The flywheel of a small generator engine is a pressed steel cup. This part joins it to the crankshaft. Axial positions are from the large end of the shaft's taper.

- Taper: 17.01 mm at 0, narrowing 1 in 10 to 34 mm. An M10 nut with a 20 mm washer follows and pulls with about 15 kN.
- A timing key, 4 mm wide, stands 8.5 mm from the axis between 16 and 32 mm.
- The flywheel's floor lies from 27 to 30 mm, with a 22.1 mm centre hole. A 3 mm fan and a 1.5 mm starter cup follow, with 22.3 mm holes.
- On an 18 mm radius, measured from the key, the flywheel has M5 clearance holes at ±65° and 180°, and 4 mm rivet holes at 0° and ±120°.
- The stator's bore is 50 mm, from 3 to 18 mm. Its screw heads leave 53 mm free up to 23 mm.
- Torque peaks of about 30 N m, up to 5,200 rpm.
- 50,000 a year.

The taper has to carry the torque; the key only sets the angle. With friction of 0.12, 15 kN on a mean radius of 7.65 mm holds 0.12 × 15,000 × 0.00765 / 0.17 = 81 N m, against 30.

Barrel, flange and spigot step along one axis, so I sinter the blank in steel with its keyway, then turn the taper and drill the holes.

The 48 mm flange, 8.5 mm thick, ends at 27 mm, where the flywheel's floor sits. It clears the stator's screw heads by more than 2 mm, and its full thickness is thread for the M5 screws. The barrel behind it is 26 mm across. A 22 mm spigot centres flywheel, fan and cup.

The hub is 35 mm long, past both the stack at 34.5 mm and the taper's end at 34 mm, so the nut presses on the hub alone. The uneven screw angles let the flywheel fit only one way. The thinnest place is over the keyway's corners in the spigot, 2.0 mm, with about 190 MPa from the taper before any notch effect. Sharp corners in the keyway can treble that to 570 MPa and crack a common sintered steel of about 400 MPa. So I round them to 0.3 mm, all the room there is over the key. With a notch factor of about 2.3, they still see 2.3 × 190 = 440 MPa, so I sinter the blank in a nickel-copper-molybdenum steel of at least 600 MPa tensile strength.

The part in OpenSCAD (millimetres):

```openscad
/* Hub. Its z runs from the taper's large end toward the nut, and the key lies toward +y.

Names in _Y are places along the crankshaft, where the large end is at -50 and the nut lies toward minus.
KEY_Z is the distance of the key's underside from the axis, toward +y.
*/

$fn = 96;
eps = 0.01;

BEARING = [17, 40, 12];
FLYWHEEL_Y = -48;
FLYWHEEL_H = 32;
FLYWHEEL_T = 3;
FAN_Y = FLYWHEEL_Y - FLYWHEEL_H;
FAN_BOLT = 18;
// the taper drives, the key (width, length, its middle along the crankshaft) sets the timing
HUB_Y = -50;
HUB_L = 35;
TAPER = 1 / 10;
HUB_SPIGOT = 22;
KEY = [4, 16, -74];
KEY_Z = 4.5;
HUB_T = 8.5;
RIVET_D = 4;

// unevenly spaced screws: the flywheel fits its hub one way only
FAN_TURNS = [25, 155, 270];
VENT_TURNS = [90, 210, 330];
HUB_FLANGE = HUB_Y - FAN_Y - FLYWHEEL_T;
HUB_BORE = [BEARING[0], BEARING[0] - TAPER * HUB_L];

// sintered nickel-copper-molybdenum steel, at least 600 MPa tensile strength
module blank() {
    rotate_extrude()
        polygon([
            [0, 0], [13, 0], [13, HUB_FLANGE - HUB_T], [24, HUB_FLANGE - HUB_T],
            [24, HUB_FLANGE], [HUB_SPIGOT / 2, HUB_FLANGE], [HUB_SPIGOT / 2, HUB_L], [0, HUB_L],
        ]);
}

module keyway() {
    translate([0, 0, -eps])
        linear_extrude(HUB_L + 2 * eps)
            offset(r = 0.3) offset(delta = -0.3) // sharp corners could crack the spigot; a larger radius would foul the key
                translate([-KEY[0] / 2, 0])
                    square([KEY[0], KEY_Z + KEY[0] + 0.3]);
}

module bore() {
    translate([0, 0, -eps])
        cylinder(
            h = HUB_L + 2 * eps,
            d1 = HUB_BORE[0] + TAPER * eps,
            d2 = HUB_BORE[1] - TAPER * eps
        );
}

module holes(turns, d) {
    for (a = turns)
        rotate(a)
            translate([FAN_BOLT, 0, HUB_FLANGE - HUB_T - 1])
                cylinder(h = HUB_T + 1 + eps, d = d);
}

module flange_holes() {
    holes(FAN_TURNS, 5);
    holes(VENT_TURNS, RIVET_D + 0.1);
}

difference() {
    blank();
    keyway();
    bore();
    flange_holes();
}
```
